When the robot backs onto its dock, two brass bars pick up the charging current, 42 V and 5 A. Your piece holds the bars and insulates them from the steel bracket behind. Give x from the robot's mid-plane and z from the floor.

- Bracket: a flat face with an opening, x ±30, from below up to z 147. M3 threads at x ±24, z 155.
- Bars: 80 × 11 mm with rounded ends, stiff, middles at z 116 and 138, backs 3 mm off the bracket. Each has M3 threads at x ±22 for fixing from behind, and one at x −9 for a ring terminal that must touch bare metal.
- Room: x ±45, z 105 to 170. Above z 150 the cover leaves 5 mm in front of the bracket at x ±30.

A robot stalled against the dock pushes with up to 340 N, shared by both bars. Indoor use, 1,000 a year.

A poor contact at 5 A can run hot, so the insulator is flame-retardant PC-ABS. Moulding gives the plate, windows and rib in one shot, with 1 to 2 degrees of draft.

The plate is 3 mm thick, which sets the bars' distance, and 72 × 55 mm. That width laps the bracket by 6 mm on each side of the opening. The stiff bars therefore press straight through the plate onto steel: four patches of about 6 × 11 mm, 340 / 264 = 1.3 MPa, with little bending in the plastic. The push seats the lower edge, so two screws at the top are enough.

Behind each bar a 32 × 8 mm window bares the metal for the ring terminal. It is 3 mm narrower than the bar, which leaves 1.5 mm of support along both edges. The fixing screws' heads lie in the bracket's opening, clear of the steel. A rib 62 mm long and 3 mm high stands between the poles.

The model, in CadQuery:

```python
"""Contact carrier, drawn lying flat: x is the brief's x, y is the brief's z (height above the floor), and z runs from the bracket's face toward the dock."""

import cadquery as cq

CLEAR = {3: 3.4, 4: 4.5, 5: 5.5, 6: 6.6}
BUMP_Z = 127
BAR_H = 11
BAR_Z = (BUMP_Z - 11, BUMP_Z + 11)
BAR_BACK = 218
BAR_SCREW_X = 22
DOCK_Y = 215
CARRIER_W, CARRIER_SPAN, CARRIER_SCREW = 72, (107, 162), (24, 155)


def rounded(width, height, corner, at):
    sketch = cq.Sketch().rect(width, height).vertices().fillet(corner)
    return cq.Workplane("XY", origin=at).placeSketch(sketch)


t, (low, high) = BAR_BACK - DOCK_Y, CARRIER_SPAN
carrier = rounded(CARRIER_W, high - low, 4, (0, (low + high) / 2, 0)).extrude(t, taper=1)
carrier = carrier.union(rounded(CARRIER_W - 10, 2, 0.8, (0, BUMP_Z, t)).extrude(3, taper=2))  # creepage rib between the poles
for z in BAR_Z:  # the ring terminals lie in these windows, on the bare metal
    carrier = carrier.cut(rounded(32, BAR_H - 3, 2, (0, z, t)).extrude(-t, taper=1))

screws = [(s * BAR_SCREW_X, z) for s in (1, -1) for z in BAR_Z] + [(s * CARRIER_SCREW[0], CARRIER_SCREW[1]) for s in (1, -1)]
carrier = carrier.cut(cq.Workplane("XY").pushPoints(screws).circle(CLEAR[3] / 2).extrude(2 * t, both=True))

result = carrier
```
